- Keeps the outer rings of two ball bearings apart in a drone's rotor motor.
- Bearings: 6001, 12 x 28 x 8 mm, pressed into a 27.98 mm bore. Datum is the lower bearing's upper face; the upper bearing starts 12 mm above it.
- Inside, a second spacer of 15.4 mm outside diameter and the same length turns with the shaft. They must not touch.
- Load: up to 150 N of rotor thrust along the axis.
- It bears on the outer rings only.
- Goes in from below, after the upper bearing.
- 8,000 needed each year.

Length is the one dimension that counts. If this ring and the turning one differ, the two bearings are loaded against each other, so both end faces are turned square, 12 ±0.01 mm apart. A general ±0.1 mm would let a pair differ by 0.2 mm, far more than the few hundredths of end play in such bearings. The turning spacer's designer is asked for the same 12 ±0.01 mm, with which a pair differs by 0.02 mm at most.

Thrust is no problem: 150 N on a ring of 139 mm² is about 1 MPa. That allows aluminium 6061, which turns fast from tube and weighs little.

The outside is 27.8 mm, so the ring drops into the 27.98 mm bore by hand and the pressed bearings alone locate on it. The bore is 24.4 mm. That leaves a wall of 1.7 mm, stiff enough to part off cleanly, and 4.5 mm of air to the turning spacer. One outer edge has a 0.3 mm chamfer as a lead into the bore. Tumbling takes off the burrs that could otherwise hold a bearing askew.

CAD program (FreeCAD, mm):

```python
"""Bearing spacer."""

import FreeCAD as App
import Part
from FreeCAD import Vector

BEARING, BEARING_Z = (12, 28, 8), (25, 45)  # 6001

OUTER_SPACER = (24.4, BEARING[1] - 0.2)
SPACER_H = BEARING_Z[1] - BEARING_Z[0] - BEARING[2]  # to within 0.01 either way, to match the turning spacer


def spacer(bore, d, height):
    body = Part.makeCylinder(d / 2, height)
    top_edge = [e for e in body.Edges if e.CenterOfMass.z > height - 0.01]
    body = body.makeChamfer(0.3, top_edge)
    return body.cut(Part.makeCylinder(bore / 2, height + 2, Vector(0, 0, -1)))


def make_bearing_spacer():
    return spacer(*OUTER_SPACER, SPACER_H)


result = make_bearing_spacer()
Part.show(result)
```
